- One of two vertical guides for a stacker's fork carriage; 600 a year.
- Datum: floor, truck centreline, and the front face of the mast (y = 0), where a steel base plate and a bulkhead join it.
- It guides two track rollers, 85 mm in diameter and 32 mm wide, between 305 and 337 mm from the centreline, on an axis at y = 58. They are 250 mm apart and press in opposite directions with 18 kN each.
- An acetal pad beside each roller needs a running face 345 mm from the centreline.
- Roller centres travel from 65 to 1,843 mm above the floor. A window in the top plate lets the upper one rise past the guide's end.
- The 15 mm top plate lies at 1,870 mm. Its M8 screws are 318 and 348 mm from the centreline, at y 8 and 108.
- Keep 22 mm off the floor, ahead of y = 130, and within 380 mm of the centreline.
- Two M6 accessory threads face outward, 956 and 996 mm up, 9 mm off the middle of the guide's depth.

The rollers push both forwards and backwards, so the guide needs two facing tracks and a web for the pad. A rolled channel has all three as it comes. It is 116 x 55 mm with 15 mm walls, sawn to 1,848 mm. Building it from plates would put long seams beside the tracks.

The inside is 86 mm high, which gives the 85 mm roller 1 mm of play. The roller couple is 18 kN × 0.25 m = 4.5 kN m. The section modulus is (55 × 116³ − 40 × 86³) / 12 / 58 = 86,800 mm³, so bending reaches 52 MPa. The flange bends more under a roller: 18 kN presses 24 mm from the web and spreads over some 48 mm of track, which gives 18,000 × 24 / (48 × 15² / 6) = 240 MPa. A yield strength of 355 MPa covers that 1.5 times, and the channel is to be ordered with no less. This bending sets the least yield strength, and roller contact the grade of steel. The 16MnCr5 stays unhardened, so that it can be welded; wear of the track is to be tested.

Four M8 threads, 18 mm deep, go into the flanges' top ends. The two M6 threads lie behind the strip on which the pad runs. Holes through the web would open in that strip, and a burr, or a screw that reaches in over 15 mm, would catch the pad. So they are blind, with 10 mm of thread for an M6 x 10 screw in a hole 13 mm deep, which leaves 2 mm of web. The hole's end is cut flat, as a drill's point would leave only 0.5 mm. An accessory's screw may reach in 10 mm; a longer one jams before its head seats. All are tapped in a jig.

The model, in CadQuery:

```python
"""Upright. The origin is at its foot, 22 mm above the floor, in the middle of its depth (the brief's y = 58) and on the web's outer face, 360 mm from the centreline.
x runs along the depth, y toward the truck's centreline, z up."""

import math
import cadquery as cq

GROUND_GAP = 22
MAST_TOP = 1870
UPRIGHT_DEEP, UPRIGHT_WIDE = 116, 55
UPRIGHT_WALL = 15
UPRIGHT_TAPS = [(s * 50, y) for s in (-1, 1) for y in (12, 42)]
WEB_SCREWS = [(-9, z - GROUND_GAP) for z in (956, 996)]  # they blank a fixing for accessories
PITCH = {3: 0.5, 4: 0.7, 5: 0.8, 6: 1, 8: 1.25, 10: 1.5, 16: 2, 18: 1, 20: 1.5, 22: 1.5}
TAP_DRILL = {3: 2.5, 4: 3.3, 5: 4.2, 6: 5, 8: 6.8, 10: 8.5, 16: 14, 18: 17, 20: 18.5}


def tan(a): return math.tan(math.radians(a))


def blind_thread(d, depth):
    """Tapped to depth, drilled three pitches further, with the drill's point."""
    core, floor = TAP_DRILL[d], depth + 3 * PITCH[d]
    return (
        cq.Workplane("XZ")
        .polyline([
            (0, 0),
            (d / 2, 0),
            (d / 2, -depth),
            (core / 2, -depth),
            (core / 2, -floor),
            (0, -floor - core / 2 / tan(59)),
        ])
        .close()
        .revolve(360, (0, 0), (0, 1))
        .val()
    )


length = MAST_TOP - GROUND_GAP
upright = (
    cq.Workplane("XY")
    .box(UPRIGHT_DEEP, UPRIGHT_WIDE, length, centered=(True, False, False))
    .cut(
        cq.Workplane("XY", origin=(0, UPRIGHT_WALL, 0))
        .box(UPRIGHT_DEEP - 2 * UPRIGHT_WALL, UPRIGHT_WIDE, length, centered=(True, False, False))
    )
)

tap = blind_thread(8, 18)
upright = upright.cut(
    cq.Workplane("XY", origin=(0, 0, length))
    .pushPoints(UPRIGHT_TAPS)
    .eachpoint(lambda loc: tap.moved(loc))
)

# blind, as the pad runs on the web's inside; flat-ended, to leave 2 mm of web
upright = (
    upright.copyWorkplane(cq.Workplane("XZ"))
    .pushPoints(WEB_SCREWS)
    .cboreHole(TAP_DRILL[6], 6, 10, 10 + 3 * PITCH[6])
)

result = upright
```
